A wire shelf under a rolling bird cage is held at its four corners, and we need the piece that joins each corner to the leg. Take the vertical M4 screw as the datum. The shelf's 3.5 mm edge wire comes over the piece at 45 degrees to the corner's diagonal, crosses that diagonal 7.8 mm inboard of the screw and ends 2.5 mm further on, clear of the screw's 7.6 mm head. Its underside is level with the top of the piece. Below is a flat steel foot on the leg, with a 4.5 mm hole, reaching 9.5 mm inboard. The shelf carries 50 N, which could all sit over one corner. It is used indoors and wiped with a damp cloth. We need 80,000 a year.

This is a flat lug: the wire's underside and the leg's foot are both level, so nothing needs bending. I blank it from 2.5 mm DC01 sheet, tumble off the burrs, weld it under the edge wire and powder coat it with the shelf.

It is 22 x 14 mm with 3 mm corners. The hole sits 6 mm from the outer end, which leaves 3.75 mm of metal beyond it, and the other 16 mm run inboard under the wire. The hole is 4.5 mm, so the M4 screw has 0.25 mm all round for the scatter of four welded corners.

If all 50 N came on one ear and the foot gave no support under the wire, the bending at the hole would be about 50 × 7.8 = 390 N·mm. The section there is 9.5 x 2.5 mm, so the stress is 39 MPa. Mild steel takes that easily.

CAD program (FreeCAD, mm):

```python
"""Shelf ear."""

import FreeCAD as App
import Part
from FreeCAD import Vector

BLANK_R = 3
M4_CLEAR = 4.5
EAR_LENGTH = 22
EAR_WIDTH = 14
EAR_T = 2.5
EAR_END = 6
length = EAR_LENGTH
width = EAR_WIDTH
t = EAR_T
hole = M4_CLEAR
from_end = EAR_END

plate = Part.makeBox(length, width, t, Vector(from_end - length, -width / 2, 0))
corners = [e for e in plate.Edges if abs(e.tangentAt(e.FirstParameter).z) > 0.99]
plate = plate.makeFillet(BLANK_R, corners)
plate = plate.cut(Part.makeCylinder(hole / 2, t + 2, Vector(0, 0, -1)))

result = plate
Part.show(result)
```
